Design the clockwise propeller, seen from above, for a 5-inch racing quadcopter.

- Diameter: 127 mm.
- It sits on a flat face 13 mm across. The shaft is 5 mm; its ground part reaches 4.5 mm above that face and centres the propeller.
- The shaft's thread runs from 5.8 to 13.5 mm above the face. A lock nut with a 10.8 mm flange needs 6.2 mm of it.
- Thrust: 15 N at 29,000 rpm, with no more than 0.175 N m.
- It strikes grass and gates, and is replaced often, so it should be cheap.
- The shop can't fill plastic walls thinner than 0.7 mm.
- 6,000 a year.

Polycarbonate is tough enough for knocks, and injection moulding makes a twisted blade cheaply at this volume. Three blades share the thrust. They are widest, about 17 mm, near a radius of 29 mm. The outer blade has a pitch of about 100 mm, which at 29,000 rpm is 48 m/s.

Each blade weighs about 1.4 g, centred 28 mm out, and pulls on the hub with about 360 N. Near the root its section is some 29 mm², so the mean stress is 12 MPa. Bending adds to that, so the blade is 3.3 mm thick there and meets the hub in a 1.5 mm blend. It thins to 1 mm at the tip.

The pull acts about 2.3 mm above the middle of the root's section and bends it with about 830 N mm. The blade's 5 N of thrust, some 37 mm further out, takes back about 185. The section modulus is about 12 mm³, so the rest would add some 55 MPa in a stiff blade. With the 12 MPa that is about 65 MPa, as much as polycarbonate's yield. The blade straightens under the pull, which eases the bending, but its strength isn't shown yet. Lowering the outer blade by about 2 mm would take most of this bending away.

The trailing edge is 0.82 mm along the shaft, which makes it about 0.71 mm square to the blade. A thinner one would waste less power, but 0.7 mm along the shaft would be only about 0.6 mm square to the blade, 0.1 mm less than the shop can fill. The model below doesn't have its outer blade lowered yet.

The hub is 7 mm high: the nut needs 6.2 of the 13.5 mm of shaft, which leaves 7.3. Its 5 mm bore is reamed after moulding. Thrust and torque need a test, and so does the blades' strength at full speed, behind a guard, before the propeller flies.

The model, in FreeCAD:

```python
"""Propeller CW."""

import math

import FreeCAD as App
import Part
from FreeCAD import Vector

SHAFT_D = 5
HUB_D, HUB_H, BLADES = 13, 7, 3
HUB_BORE = SHAFT_D  # reamed H7, a push fit on the standard 5 mm shaft
CAMBER, NOSE = 0.045, 0.2  # height of the mean line and length of the round nose, as shares of the chord
TRAILING_EDGE = 0.82  # along the shaft; the blade's slope leaves 0.7 square to it, the least that the shop can fill
BLADE = [(3, 4.4, 4.9, -4.2, 3.1, 3.3), (8, 7.4, 5.7, -3.4, 3.1, 3.3), (14, 10.7, 6.9, -2.3, 3, 2.9), (22, 14.1, 8.4, -1.2, 3.1, 2.3),
         (29, 15.4, 9.6, -0.9, 3.6, 1.8), (35, 15.1, 10.2, -0.9, 4.2, 1.5), (42, 12.6, 10, -1.7, 4.7, 1.2), (50, 8, 9, -3.5, 5.2, 1.15),
         (57, 3.5, 8.1, -5.5, 5.5, 1.1), (60.5, 0.9, 7.6, -6.2, 5.6, 1.05), (63.2, -2.2, 6.9, -6.2, 5.7, 1)]
ROOT_BLEND = 1.5  # leads the blade's pull into the hub without a notch


def camber_point(row, hand, share):
    """(x, y, z) on a section's mean line, at that share of the chord from the nose."""
    x, lead_y, lead_z, trail_y, trail_z, _ = row
    lead, trail = Vector(x, hand * lead_y, lead_z), Vector(x, hand * trail_y, trail_z)
    return lead + (trail - lead) * share + Vector(0, 0, 4 * CAMBER * (lead - trail).Length * share * (1 - share))


def blade_section(row, hand):
    """A cambered aerofoil: an elliptic nose, and a back that falls to a thin trailing edge."""
    thick = row[-1]
    half = lambda s: (thick * math.sqrt(1 - (1 - s / NOSE) ** 2) if s < NOSE else thick - (thick - TRAILING_EDGE) * ((s - NOSE) / (1 - NOSE)) ** 3) / 2
    steps = [k / 6 for k in range(-6, 7)]  # under the blade from the tail, round the nose and back over it
    points = [camber_point(row, hand, t * t) + Vector(0, 0, math.copysign(half(t * t), t)) for t in steps]
    curve = Part.BSplineCurve()
    curve.interpolate(Points=points, Parameters=steps)
    return Part.Wire([curve.toShape(), Part.LineSegment(points[-1], points[0]).toShape()])


def propeller(hand):
    blade = Part.makeLoft([blade_section(row, hand) for row in BLADE], True, False, False, 8)
    hub = Part.makeCone(HUB_D / 2, HUB_D / 2 - 0.2, 2 * HUB_H)
    piece = hub.multiFuse([blade.rotated(Vector(0, 0, 0), Vector(0, 0, 1), k * 360 / BLADES) for k in range(BLADES)])
    # the edges where the blades meet the hub's side
    roots = [e for e in piece.Edges
             if all(0.1 < v.Z < HUB_H and math.hypot(v.X, v.Y) < HUB_D / 2 + 0.01 for v in e.Vertexes)]
    piece = piece.makeFillet(ROOT_BLEND, roots)
    # the blends run out flush with the nut's seat
    piece = piece.cut(Part.makeCylinder(HUB_D / 2 + ROOT_BLEND, HUB_H, Vector(0, 0, HUB_H)))
    return piece.cut(Part.makeCylinder(HUB_BORE / 2, HUB_H))


result = propeller(-1)
Part.show(result)
```
